A drive link, 1.5 mm thick, has to swing freely between the two sides of a sheet steel lever in a hand cutter, and this piece is its axle. The lever's sides are 1.2 mm thick and measure 4.3 mm over their outsides; the holes in lever and link will be punched to suit. Around each hole the lever has an eye of 3.4 mm radius, and about 4 mm is free beyond each side. If the cut jams, the link pushes with 850 N. The piece must stay in for the tool's life, among solvents and damp, and 200,000 are needed a year.

An ordinary rivet would squeeze the lever's sides together as it is set, and pinch the link. This one has a shoulder. The shank is 3.4 mm thick and 3.1 mm long, enough for the near side and the 1.9 mm gap. It then steps down to a 2.4 mm tail that passes through the far side. The tip is rolled over to 3.8 mm and grips that side against the shoulder, so the gap stays open and the link free.

It is cold headed from 304 wire, which is soft enough to roll and does not rust. A 1.5 mm bore makes the tip a thin tube. Apart from a 0.3 mm cone at its end, the bore stops at the lever's outer face, so the loaded section is solid: 425 N on 4.5 mm² is 94 MPa in shear. A 5 mm head, 0.8 mm high, holds the near side.

CAD program (CadQuery, mm):

```python
"""Rivet. A shoulder rivet. Its hollow tip is rolled over and grips the lever's far side against the shoulder, so the link stays free."""

import cadquery as cq

LEVER_SHEET = 1.2
NECK = 2.15
RIVET_D = 3.4
RIVET_TAIL = 2.4
RIVET_HEAD, RIVET_ROLL = (2.5, 0.8), (1.9, 0.5)  # radius and height at the rivet's ends
RIVET_BORE, RIVET_EDGE = 1.5, 0.3

(head, high), (roll, low), shank, tail, bore = RIVET_HEAD, RIVET_ROLL, RIVET_D / 2, RIVET_TAIL / 2, RIVET_BORE / 2
step, end = LEVER_SHEET - 2 * NECK, -2 * NECK
rivet = (
    cq.Workplane("XZ")
    .polyline([(0, high), (head, high), (head, 0), (shank, 0), (shank, step), (tail, step), (tail, end),
               (roll, end), (roll, end - low), (bore, end - low), (bore, end), (0, end + RIVET_EDGE)])
    .close()
    .revolve(360, (0, 0), (0, 1))
    .edges(">Z or <Z")
    .fillet(RIVET_EDGE)
)

result = rivet
```
